A mower's outer shell floats on four posts, and each post needs a flexible middle: 32,000 springs a year.

The spring joins two plastic pieces whose facing shoulders are 36 mm apart. From each shoulder a round spigot, 14 mm long and up to 16 mm thick, points at the other; we will mould its surface to suit your spring. Measured from the lower shoulder, the shell's ball joint is 78 mm up.

When the shell is bumped, the ball must move 10 mm in any direction and return. All four posts together should yield to less than 100 N. Each carries 8 N of shell weight. When someone lifts the shell, about 20 N pulls on the post, and it must raise the lower piece without stretching noticeably. A rubber boot leaves 27 mm of clear diameter. Some damp will get in.

A coil bends equally in every direction, which a leaf or a hinge does not. I coil it from 3 mm stainless 304 wire, 20 mm outside, with 8.25 turns over the full 36 mm. The pitch of 4 mm leaves 1 mm between turns, so the spring can screw onto round threads moulded on the spigots and needs no other fastening.

Between the spigots 8 mm stays free, two turns. The ball stands 60 mm above their middle, so 10 mm of travel is a lean of 9.6°. The inner side then closes by about 1.4 mm of its 2 mm, and the turns do not touch.

If only those two turns flex, each post needs about 17 N at the ball, 70 N for four, and the wire sees some 400 MPa. Turns on the threads may give too and lower the force; that is to be tested. A 20 N pull stretches the free turns by only about 0.3 mm.

The part in FreeCAD (millimetres):

```python
"""Bending spring."""

import math

import FreeCAD as App
import Part
from FreeCAD import Vector

BEND_Z, BEND_WIRE, BEND_R, BEND_PITCH = (14, 50), 3, 8.5, 4  # the bending spring is open wound from end to end
BEND_TURNS = (BEND_Z[1] - BEND_Z[0] - BEND_WIRE) / BEND_PITCH


def helical(wire, radius, z, turns):
    """Round wire that rises from z by the bending spring's pitch, right-handed."""
    path = Part.Wire(Part.makeHelix(BEND_PITCH, turns * BEND_PITCH, radius).Edges)
    tangent = Vector(0, 2 * math.pi * radius, BEND_PITCH)
    profile = Part.Wire(Part.makeCircle(wire / 2, Vector(radius, 0, 0), tangent))
    return path.makePipeShell([profile], True, True).translated(Vector(0, 0, z))


spring = helical(BEND_WIRE, BEND_R, BEND_WIRE / 2, BEND_TURNS)

result = spring
Part.show(result)
```
